Lay out the outline and drilling of a rover's controller board, 20 a year, hand-soldered in a college workshop. It must keep the Uno R3 outline, mounting holes and 2.54 mm pin grid, because the course material relies on them, and it adds three-pin rows for servos and sensors with 0.64 mm square pins.

The board also carries a 5.5 x 2.1 power jack with tabs 2.3 x 0.9 mm (the sleeve's 6 mm behind the centre's, the switch's 3 behind it and 4.7 to the right), a USB mini-B socket with two 0.9 mm pegs 4.4 apart, a slide switch with three 1.2 x 0.8 tabs at 4.7 pitch, an angled reset switch (two pins 4.5 apart and, 2.5 farther from the button, two legs 7 apart, all 0.7 x 0.4) and a capacitor with two 0.6 mm leads, 2.5 apart. A 45.5 x 34.5 mm breadboard sits above it on four snap-in supports, 9.5 mm high, for 3.2 mm holes. The right wheel turns along the right long side and the battery stands along the left, so the switch has to be reached from the rear short edge, where both plugs enter too.

The Uno pattern settles the outline, the four 3.2 mm mounting holes and the outer pin rows. What remains is where the rest goes on a 68.6 x 53.3 mm board of 1.6 mm FR4.

The rear edge takes three things a hand needs: the jack 11 mm from the right corner, USB at 41 and the switch between them at 26, well away from the wheels. The three-pin servo rows run just inside the left long edge, beside the pins they extend. The sensor row stands behind them, with its first pin 13.72 mm from the rear edge and 41.91 from the right edge, 2 mm clear of the breadboard. Beside the analog pins, which it extends, it would lie under the breadboard, which leaves 1 mm above its 8.5 mm pins, and a plug is 14 mm long; so tracks bring the analog signals across the board. The chassis' designer is asked to put the groove for its solder joints, 15.24 x 7.62 mm and 1.8 deep, under this place in the deck.

Hole sizes follow the leads. A 0.64 mm square pin measures 0.91 across corners and gets 1.0 mm. The switch's tabs measure 1.44 and get 1.6. The jack's flat tabs get 3 x 1 mm slots, since a round hole would have to exceed 2.3 mm.

The four support holes stand between the pin rows, 37 mm apart lengthwise and 17 to 22.5 across, which keeps them all under the breadboard.

The part in FreeCAD (millimetres):

```python
"""Controller."""

import FreeCAD as App
import Part
from FreeCAD import Vector

PITCH = 2.54
BOARD_T = 1.6
BOARD_OUTLINE = [(0, 0), (66.04, 0), (66.04, 2.54), (68.58, 5.08), (68.58, 37.97), (66.04, 40.51), (66.04, 51.82), (64.52, 53.34), (0, 53.34)]
BOARD_CORNER_R = 1
BOARD_HOLES, BOARD_HOLE_D = [(13.97, 2.54), (66.04, 7.62), (66.04, 35.56), (15.24, 50.8)], 3.2
HEADERS = {  # first pin, columns, rows
    "power": ((27.94, 2.54), 8, 1),
    "analog": ((50.8, 2.54), 6, 1),
    "digital low": ((45.72, 50.8), 8, 1),
    "digital high": ((18.8, 50.8), 10, 1),
    "servo low": ((45.72, 41.91), 8, 3),
    "servo high": ((28.96, 41.91), 6, 3),
    "sensor": ((13.72, 41.91), 6, 3),  # behind the servo rows, where the breadboard leaves room for plugs
    "program": ((63.63, 25.4), 2, 3),
}
PIN_HOLE = 1
JACK_AT = (11.9, 11)
JACK_TABS = [(0, 0, 90), (-6, 0, 90), (-3, -4.7, 0)]  # centre, sleeve, switch: place and way of the slot
JACK_SLOT = (3, 1)
USB_AT, USB_PEGS = (4.8, 41), 2.2  # takes a USB mini-B plug
SWITCH_AT = (4.3, 26)
SWITCH_PITCH = 4.7
SWITCH_HOLE = 1.6
RESET_AT = (21.4, 3.6)
RESET_PITCH = 4.5
RESET_LEGS = (7, 2.5)
SPARE_PADS = (63.63, 14.5)  # two rows of four bare holes, for I2C and serial leads
BULK_AT = (35, 20)
BULK_PITCH = 2.5
BULK_HOLE = 0.8
RESTS = [(20, 11.5), (20, 34), (57, 17), (57, 34)]  # snap-in supports carry the breadboard over the capacitor
REST_HOLE = 3.2


def grid(columns, rows, first=(0, 0)):
    """Pin places on the 2.54 grid, column by column."""
    return [(first[0] + i * PITCH, first[1] + j * PITCH) for i in range(columns) for j in range(rows)]


def header_pins(name):
    first, columns, rows = HEADERS[name]
    return grid(columns, rows, first)


def drills(places, diameter):
    return [Part.makeCylinder(diameter / 2, BOARD_T + 2, Vector(x, y, -1)) for x, y in places]


def slot(x, y, turn):
    length, width = JACK_SLOT
    r = width / 2
    s = length / 2 - r
    a, b, c, d = Vector(-s, -r, -1), Vector(s, -r, -1), Vector(s, r, -1), Vector(-s, r, -1)
    wire = Part.Wire([
        Part.LineSegment(a, b).toShape(),
        Part.Arc(b, Vector(s + r, 0, -1), c).toShape(),
        Part.LineSegment(c, d).toShape(),
        Part.Arc(d, Vector(-s - r, 0, -1), a).toShape(),
    ])
    cutter = Part.Face(wire).extrude(Vector(0, 0, BOARD_T + 2))
    cutter.Placement = App.Placement(Vector(x, y, 0), App.Rotation(Vector(0, 0, 1), turn))
    return cutter


SWITCH_PINS = [(SWITCH_AT[0], SWITCH_AT[1] + k * SWITCH_PITCH) for k in (-1, 0, 1)]
RESET_PINS = [(side * RESET_PITCH / 2, 0) for side in (-1, 1)] + [(side * RESET_LEGS[0] / 2, RESET_LEGS[1]) for side in (-1, 1)]
RESET_HOLES = [(RESET_AT[0] + x, RESET_AT[1] + y) for x, y in RESET_PINS]
SPARE_HOLES = grid(2, 4, SPARE_PADS)
BULK_PINS = [(BULK_AT[0], BULK_AT[1] + k * BULK_PITCH / 2) for k in (1, -1)]

outline = Part.makePolygon([Vector(x, y, 0) for x, y in BOARD_OUTLINE + BOARD_OUTLINE[:1]])
board = Part.Face(outline).extrude(Vector(0, 0, BOARD_T))
board = board.makeFillet(BOARD_CORNER_R, [e for e in board.Edges if e.BoundBox.ZLength > BOARD_T / 2])

holes = drills(BOARD_HOLES, BOARD_HOLE_D)
holes += drills(RESTS, REST_HOLE)
holes += drills([pin for name in HEADERS for pin in header_pins(name)] + RESET_HOLES + SPARE_HOLES, PIN_HOLE)
holes += drills(SWITCH_PINS, SWITCH_HOLE)
holes += drills([(USB_AT[0], USB_AT[1] - USB_PEGS), (USB_AT[0], USB_AT[1] + USB_PEGS)], PIN_HOLE)
holes += drills(BULK_PINS, BULK_HOLE)
holes += [slot(JACK_AT[0] + x, JACK_AT[1] + y, turn) for x, y, turn in JACK_TABS]

result = board.cut(holes)
Part.show(result)
```
